A spreading drone of 100 kg stands on four tubular legs. This part joins the top of one leg to the flat underside of the frame.

Datum: the point where the leg's axis meets that underside.
- The leg is an aluminium tube, 40 mm outside, 1.5 mm wall. It leans 19.4° from the vertical, outward as it goes down.
- An M6 bolt comes down vertically through the datum and ends 13 mm below the underside.
- Two countersunk M4 screws come down 14 mm either side of it, on a level line square to the lean. They end 8 mm below the underside.
- A hard landing puts 1 kN, upward, on the leg's foot, which stands 160 mm to the side of the datum.
- The leg must come out for replacement with hand tools, reached from the middle of the aircraft.
- Outdoors, with fertiliser dust.
- 800 a year.

The leg pushes hard and seldom pulls, so the tube should end on a shoulder and only be held by a clamp. The 40.1 mm bore stops 17 mm below the datum. The 35 mm of tube in the bore takes the 160 N m of bending.

I mill it from 6061-T6. The outline, a 46 mm round with a 20 mm lug, is constant along the leg, so it can be an extruded section, mitred at 19.4° for the top face. That leaves about 3 mm of wall round the tube, thin enough to close when clamped.

The lug points to the middle of the aircraft, where a key reaches it. An 80 mm saw cuts a 2 mm slit through it, and two M4 screws, 11 mm apart, pull it shut. The saw's centre stops 57 mm out from the leg's axis and 37 mm down along it from the datum, so that its 34 mm collars clear the lug by 5 mm. A 50 mm saw can't cut as deep: its centre would come within 7 mm of the lug, which leaves room for 14 mm collars, and a saw of that size has a 13 mm bore and needs wider ones. The solid head above the shoulder has room for the M6 thread and two blind M4 threads, all square to the mitred face and not to the leg.

The model, in build123d:

```python
"""Leg socket. z runs up the leg, and the lug points to the middle of the aircraft."""

import math
from typing import NamedTuple
from build123d import *

LUG_W = 20
BLEND = 5.5
CLAMP_SCREWS = (6, 17)
SLIT = 2
SAW_D = 80
LEG_D = 40
LEG_SPLAY = 14
LEG_LEAN = math.degrees(math.atan(math.sqrt(2) * math.tan(math.radians(LEG_SPLAY))))
LEG_SOCKET_D, LEG_SOCKET_L, LEG_STOP, LEG_SCREW = 46, 52, 17, 14
LEG_LUG, LEG_CLAMP = 35, 30
PITCH = {3: 0.5, 4: 0.7, 5: 0.8, 6: 1, 8: 1.25}
CLEAR = {3: 3.4, 4: 4.5, 5: 5.5, 6: 6.6, 8: 9}
X = Vector(1, 0, 0)
STANDING = (Align.CENTER, Align.CENTER, Align.MIN)


class Bore(NamedTuple):
    """A hole from a point on the surface. kind: drill, ream, tap (blind) or tap through."""
    at: tuple
    along: Vector
    d: float
    depth: float
    kind: str = "drill"
    sink: float = 0
    fine: float = 0

    @property
    def pitch(self):
        return self.fine or PITCH[self.d]

    @property
    def core(self):
        return round(self.d - self.pitch, 2) if "tap" in self.kind else self.d

    @property
    def drilled(self):
        return self.depth + 2 * self.pitch if self.kind == "tap" else self.depth


def drill(bores):
    """Takes the holes out of the part that is being built; blind threads end in the drill's point."""
    cutters = []
    for b in bores:
        mouth = Plane(b.at, z_dir=b.along)
        cutters.append(Solid.make_cylinder(b.d / 2, b.depth, mouth))
        if b.kind == "tap":
            cutters.append(Solid.make_cylinder(b.core / 2, b.drilled, mouth))
            cutters.append(Solid.make_cone(b.core / 2, 0, 0.3 * b.core, mouth.offset(b.drilled)))
        if b.sink:
            cutters.append(Solid.make_cone(b.sink / 2, 0, b.sink / 2, mouth))
    add(cutters, mode=Mode.SUBTRACT)


def contour(*corners):
    """A face through the corners (x, y); a third number rounds that corner."""
    points, edges, ends = [Vector(c[0], c[1]) for c in corners], [], []
    for k, (corner, p) in enumerate(zip(corners, points)):
        back, on = (points[k - 1] - p).normalized(), (points[(k + 1) % len(points)] - p).normalized()
        radius, half = corner[2] if len(corner) > 2 else 0, math.radians(back.get_angle(on)) / 2
        ends.append((p + back * radius / math.tan(half), p + (back + on).normalized() * radius * (1 / math.sin(half) - 1), p + on * radius / math.tan(half)) if radius else (p, None, p))
    for (start, middle, end), (following, _, _) in zip(ends, ends[1:] + ends[:1]):
        if middle is not None:
            edges.append(Edge.make_three_point_arc(start, middle, end))
        if (following - end).length > 1e-5:
            edges.append(Edge.make_line(end, following))
    return Face(Wire(edges))


def prism(face, plane, start, end, mode=Mode.ADD):
    """Extrudes the face between two offsets of the plane."""
    extrude(plane.offset(start) * face, amount=end - start, dir=plane.z_dir, mode=mode)


def post(d, z0, z1, at=(0, 0), mode=Mode.ADD):
    with Locations((*at, z0)):
        Cylinder(d / 2, z1 - z0, align=STANDING, mode=mode)


def ribbed(d, *ribs):
    """The section of a clamp sleeve: a disc with ribs (width, reach up or down) blended into it."""
    with BuildSketch() as section:
        Circle(d / 2)
        for width, reach in ribs:
            with Locations((0, reach / 2)):
                Rectangle(width, abs(reach))
        roots = [v for v in section.vertices() if abs(math.hypot(v.X, v.Y) - d / 2) < 1e-4 and any(abs(abs(v.X) - w / 2) < 1e-4 for w, _ in ribs)]
        if roots:
            fillet(roots, BLEND)
    return section.sketch.face()


LEG_UP = Vector(0, -math.sin(math.radians(LEG_LEAN)), math.cos(math.radians(LEG_LEAN)))
LEG_SOCKET_CLAMP = [b for x in CLAMP_SCREWS for b in (Bore((LUG_W / 2, LEG_CLAMP, x - LEG_SOCKET_L), -X, CLEAR[4], LUG_W / 2),
                                                      Bore((-SLIT / 2, LEG_CLAMP, x - LEG_SOCKET_L), -X, 4, (LUG_W - SLIT) / 2, "tap through"))]
LEG_SOCKET_HOLES = [Bore((0, 0, 0), -LEG_UP, 6, 21, "tap through"), *[Bore((s * LEG_SCREW, 0, 0), -LEG_UP, 4, 10, "tap") for s in (1, -1)]]
LEG_SAW = (57, -LEG_SOCKET_L + 15)  # the slitting saw's centre, out from the axis and along it; its 34 mm collars clear the lug

r = SAW_D / 2
with BuildPart() as socket:
    prism(ribbed(LEG_SOCKET_D, (LUG_W, LEG_LUG)), Plane.XY, -LEG_SOCKET_L, 20)
    split(bisect_by=Plane((0, 0, 0), z_dir=LEG_UP), keep=Keep.BOTTOM)
    post(LEG_D + 0.1, -LEG_SOCKET_L, -LEG_STOP, mode=Mode.SUBTRACT)
    prism(contour((LEG_SAW[0] - r, -110), (LEG_SAW[0] + r, -110), (LEG_SAW[0] + r, LEG_SAW[1] + r, r), (LEG_SAW[0] - r, LEG_SAW[1] + r, r)), Plane.YZ, -SLIT / 2, SLIT / 2, Mode.SUBTRACT)
    drill(LEG_SOCKET_CLAMP + LEG_SOCKET_HOLES)

result = socket.part
```
